Needed: 1,200,000 propeller blades a year for a folding drone, four in each. They serve rotors that turn counter-clockwise seen from above, two blades to a rotor.

Distances are from the shaft's axis.

- The blade hinges on a 2.4 mm pin at 8.7 mm, parallel to the shaft, in a hub slot 3 mm high.
- It swings 100° each way. The hub's boss between the blades ends 4.3 mm from the shaft and is 8 mm wide.
- The neighbouring rotor leaves a radius of 112 mm.
- A rotor gives 1.77 N in hover, at about 4,700 rpm, for as little power as possible. Its peak is 6.5 N at 9,000 rpm.
- A soft end is moulded on later, beyond about 104 mm, and must not fly off.
- The moulding shop can't fill walls thinner than 0.8 mm.

Efficiency asks for the largest circle, so the blade with its soft end reaches 110.5 mm. The chord is widest, about 23 mm in plan, near a quarter of the radius. Pitch falls from 27° there to 10° at the end.

PA6-GF30 is stiff and moulds quickly. The section thins from 2.6 to about 1.1 mm outward. It keeps 1 mm up to the last millimetre of chord and then tapers to 0.5, so that only the narrow edges are under 0.8.

The root is 2.9 mm thick in the 3 mm slot, and its 3.6 mm radius clears the boss by 0.8 mm. About 3.4 g at 48 mm pulls with 145 N at 9,000 rpm. Beside the 2.6 mm hole that is 145 / (4.6 x 2.9) = 11 MPa. Thrust of 3.25 N, about 66 mm beyond the pin, adds some 33 MPa of bending.

At the outer end a step and a keyhole, 1.8 mm across with a 1.1 mm neck, lock the soft end in place.

CAD program (build123d, mm):

```python
"""CCW blade."""

import functools
import math
from build123d import *

ROOT_T = 2.9
ROOT_R = 3.6
ROOT_TO = 14.2
BLADE_PIN_R = 8.7
BLADE_PIN_D = 2.4
PROP_R = 110.5
TIP_FROM = 103.5
TIP_STEP = 3.2
TIP_KEY_AT, TIP_KEY_D, TIP_NECK = (104.7, -2.2), 1.8, 1.1  # the keyhole that holds the soft tip goes right through
NOSE_T, EDGE_T = 0.2, 0.5  # the parting's land on the round nose; the trailing edge
TAIL_T, TAIL_L = 1, 1  # the section keeps a wall that fills up to the last millimetre of its chord, and tapers from there
BLADE = [(13.6, 3.4, -3.4, 0, 2.6), (17, 5.5, -6.2, 14, 2.4), (21.5, 8.3, -11.2, 25, 2.2), (27, 9.7, -13.6, 27, 2.1), (40, 9.3, -13.7, 23.5, 1.9),
         (60, 7.8, -12.4, 17.5, 1.6), (80, 5.8, -9.9, 13.5, 1.35), (95, 4.2, -7.1, 11.5, 1.2), (104, 3.2, -4.8, 10.5, 1.1), (110.5, 2.4, -3.3, 10, 1)]


def sin(degrees):
    return math.sin(math.radians(degrees))


def cos(degrees):
    return math.cos(math.radians(degrees))


def tan(degrees):
    return math.tan(math.radians(degrees))


def box(x0, x1, y0, y1, z0, z1):
    return Solid.make_box(x1 - x0, y1 - y0, z1 - z0, Plane((x0, y0, z0)))


def peg(x, y, z0, z1, d, taper=0):
    """A round pin, d across at z0, that narrows toward z1."""
    on, h = Plane((x, y, z0), x_dir=(1, 0, 0), z_dir=(0, 0, z1 - z0)), abs(z1 - z0)
    return Solid.make_cone(d / 2, d / 2 - h * tan(taper), h, on) if taper else Solid.make_cylinder(d / 2, h, on)


def mitres(points, closed=True):
    """For each corner of a polygon, the step that moves both its sides inward by 1."""
    turn = math.copysign(1, sum(a.X * b.Y - b.X * a.Y for a, b in zip(points, points[1:] + points[:1])))
    inward = [Vector(a.Y - b.Y, b.X - a.X).normalized() * turn for a, b in zip(points, points[1:] + points[:1])]
    pairs = list(zip(inward[-1:] + inward, inward))
    if not closed:
        pairs[0], pairs[-1] = (inward[0],) * 2, (inward[-2],) * 2
    return [(a + b) / (1 + a.dot(b)) for a, b in pairs]


def outline(corners, z=0, inset=0):
    """A closed wire through corners (x, y, radius), moved inward by inset."""
    points = [Vector(c[0], c[1], z) for c in corners]
    points = [p + step * inset for p, step in zip(points, mitres(points))]
    ends = []
    for c, before, p, after in zip(corners, points[-1:] + points, points, points[1:] + points[:1]):
        u, v = (before - p).normalized(), (after - p).normalized()
        half, middle = u.get_angle(v) / 2, (u + v).normalized()
        r = max(c[2] - inset * math.copysign(1, middle.dot(mitres(points)[len(ends)])), 0.3) if len(c) > 2 and c[2] else 0
        r = min(r, 0.49 * tan(half) * min((before - p).length, (after - p).length))
        ends.append((p + u * r / tan(half), p + middle * (r / sin(half) - r), p + v * r / tan(half), r))
    edges = []
    for (a, m, b, r), following in zip(ends, ends[1:] + ends[:1]):
        edges += ([Edge.make_three_point_arc(a, m, b)] if r else []) + [Edge.make_line(b, following[0])]
    return Wire(edges)


def prism(corners, z0, z1, taper=0, inset=0):
    """The outline at z0 drawn to z1, narrowing by the draft angle taper."""
    if not taper:
        return Solid.extrude(Face(outline(corners, z0, inset)), (0, 0, z1 - z0))
    return Solid.make_loft([outline(corners, z0, inset), outline(corners, z1, inset + abs(z1 - z0) * tan(taper))], ruled=True)


def even(rows, count):
    """Rows at even steps, on curves that pass through the given ones without overshooting."""
    steps = [math.hypot(b[0] - a[0], max(abs(v - u) for u, v in zip(a[1:], b[1:]))) for a, b in zip(rows, rows[1:])]
    rates = [[(v - u) / h for u, v in zip(a, b)] for a, b, h in zip(rows, rows[1:], steps)]
    slopes = [rates[0], *([2 * p * q / (p + q) if p * q > 0 else 0 for p, q in zip(a, b)] for a, b in zip(rates, rates[1:])), rates[-1]]
    out = []
    for i in range(count):
        s, k = i * sum(steps) / (count - 1), 0
        while k < len(steps) - 1 and s > steps[k]:
            s, k = s - steps[k], k + 1
        t, h = s / steps[k], steps[k]
        out.append([(1 + 2 * t) * (1 - t) ** 2 * a + t * (1 - t) ** 2 * h * p + t * t * (3 - 2 * t) * b + t * t * (t - 1) * h * q for a, b, p, q in zip(rows[k], rows[k + 1], slopes[k], slopes[k + 1])])
    return out


def camber(row, u):
    """The point of a blade's mean line at the share u of its chord, from the leading edge."""
    r, lead, trail, pitch, _ = row
    y = lead + (trail - lead) * u
    return Vector(r - BLADE_PIN_R, y, y * tan(pitch) + min(pitch / 12, 1) * 0.2 * (lead - trail) * u * (1 - u) + (r / PROP_R) ** 2)


def blade_rows():
    return even(BLADE, 20)


@functools.cache
def aerofoil():
    """The whole blade about its pin, for a rotor that turns counter-clockwise."""
    sections = []
    for row in blade_rows():
        blunt, tail = max(1 - row[3] / 14, 0) * (row[0] < 20), min(TAIL_T / cos(row[3]) / row[4], 0.95)
        thickness = ((0, NOSE_T / row[4]), (0.025, 0.48), (0.12, 0.83), (0.33, 1), (0.66, max(0.78, tail)), (1 - TAIL_L * cos(row[3]) / (row[1] - row[2]), tail), (1, tail * EDGE_T / TAIL_T))
        shares = [(u, Vector(0, 0, row[4] * (f + (1 - f) * blunt) / 2)) for u, f in thickness]
        upper, lower = ([camber(row, u) + half * side for u, half in shares] for side in (1, -1))
        curves = [Edge.make_spline(points[:-1], parameters=[u ** 0.6 for u, _ in shares[:-1]]) for points in (upper, lower)]
        wedge = Wire.make_polygon([*upper[-2:], *lower[:-3:-1]], close=False).edges()
        sections.append(Wire([curves[0], *wedge, curves[1], Edge.make_line(lower[0], upper[0])]))
    root = prism([(-ROOT_R, -ROOT_R, ROOT_R), (ROOT_TO - BLADE_PIN_R, -ROOT_R), (ROOT_TO - BLADE_PIN_R, ROOT_R), (-ROOT_R, ROOT_R, ROOT_R)], -ROOT_T / 2, ROOT_T / 2)
    end = PROP_R - BLADE_PIN_R
    corners = box(end - 3, end + 1, -8, 8, -5, 5) - prism([(end - 8, -6), (end - 0.1, -2.7, 1.6), (end - 0.1, 2.1, 1.2), (end - 8, 4.6)], -6, 6)
    return Solid.make_loft(sections).fuse(root).cut(peg(0, 0, -3, 3, BLADE_PIN_D + 0.2), corners)


def tip_zone():
    """What the soft tip takes of the blade: the end beyond the step, and a keyhole in the step's side."""
    x, key_x, key_y = TIP_FROM - BLADE_PIN_R, TIP_KEY_AT[0] - BLADE_PIN_R, TIP_KEY_AT[1]
    end = prism([(x, 8), (x, -0.4, 1.2), (x + TIP_STEP, -0.6, 1.2), (x + TIP_STEP, -8), (x + 12, -8), (x + 12, 8)], -6, 6)
    return end.fuse(peg(key_x, key_y, -6, 6, TIP_KEY_D), box(key_x - TIP_NECK / 2, key_x + TIP_NECK / 2, key_y, 1, -6, 6))


with BuildPart() as blade:
    add(aerofoil())
    add(tip_zone(), mode=Mode.SUBTRACT)

result = blade.part
```
